A hand-operated load break switch turns through 90° between off and on. This part rides on the handle's shaft and ends that travel both ways against two fixed posts.

Datum: shaft axis. Angles are seen from above, anticlockwise from the frame's centreline.

- Shaft: 14 mm round, with two flats 9 mm apart. The flats run at −37° when the handle is at on and at +53° when it is at off.
- Posts: 8 mm round, centred on a 24 mm radius at +96.4° and −96.4°.
- Height: 4.2 mm, between a moving cam below and the shaft's full round above.
- Room: up to 29 mm from the axis. On the side facing 180°, coil springs sweep to within 13.8 mm of it.
- Load: a handle forced with 30 N m against either stop.
- Life: 8,000 operations in cabinet air up to 40 °C.
- Quantity: 30,000 a year.

Both stops must take 30 N m within 4.2 mm of height. A flat blank does that, stamped from S355 and zinc plated.

The posts are touched 23.7 mm from the axis, so each takes 30 / 0.0237 = 1,270 N. One wing serves both. Its flanks are radial and 83.6° apart, which leaves 90° of travel between the posts. The 1.5 mm corner radii begin beyond the contact point, so the posts meet straight flanks.

Thickness follows from the shaft's flats. Spread evenly over half of each flat, the pressure is 30,000 / (5.36 × 5.36 × 4) = 261 N/mm². At 3 mm it would be 348 N/mm², almost the yield stress of 355.

The hub's 13 mm radius passes the springs with 0.8 mm to spare and leaves 5.9 mm of steel round the hole.

Midway through the travel the flats stand at 8°, so the hole is turned 8° to the wing. This gives the plate a top side: upside down, it would stop the handle 16° short of off.

The model, in OpenSCAD:

```openscad
// Stop plate. It sits on the shaft's flats; its wing ends the handle's quarter turn on the posts.
// It is drawn midway through the travel, with the brief's 0° along +y; POST_ANGLE, edge and polar() count from -y, the brief's 180°.

$fn = 96;
eps = 0.01;

RUN = 0.15;
TURN = 90;
CAM_SWING = 58;  // the cam's swing to each side of dead centre
ADVANCE = 8;  // the shaft's flats lead toward off, so that a welded contact stops the handle well short of off, where it can be padlocked
CAM_R = 18;
POST_R = 24;
POST_D = 8;
EAR_R = 7;
POST_ANGLE = CAM_SWING + acos((pow(CAM_R, 2) + pow(POST_R, 2) - pow(EAR_R + POST_D / 2, 2)) / (2 * CAM_R * POST_R));  // where the cam's ear meets them
CAM_HUB = 13;
STOP_T = 4;
STOP_R = 28;
SHAFT_D = 14;
SHAFT_FLATS = 9;

edge = POST_ANGLE + asin(POST_D / 2 / POST_R) + TURN / 2;

function polar(r, angle) = [r * sin(angle), -r * cos(angle)];

module wing() {
    offset(r = 1.5) offset(delta = -1.5)
        polygon([[0, 0], polar(STOP_R, edge), polar(STOP_R, -edge)]);
}

module shaft_hole() {
    intersection() {
        circle(d = SHAFT_D + RUN);
        rotate(ADVANCE) square([SHAFT_FLATS + 0.1, 2 * SHAFT_D], center = true);
    }
}

module stop() {
    difference() {
        linear_extrude(STOP_T)
            // fillets between the hub and the wing
            offset(r = -4) offset(delta = 4) {
                wing();
                circle(CAM_HUB);
            }
        translate([0, 0, -eps])
            linear_extrude(STOP_T + 2 * eps)
                shaft_hole();
    }
}

stop();
```
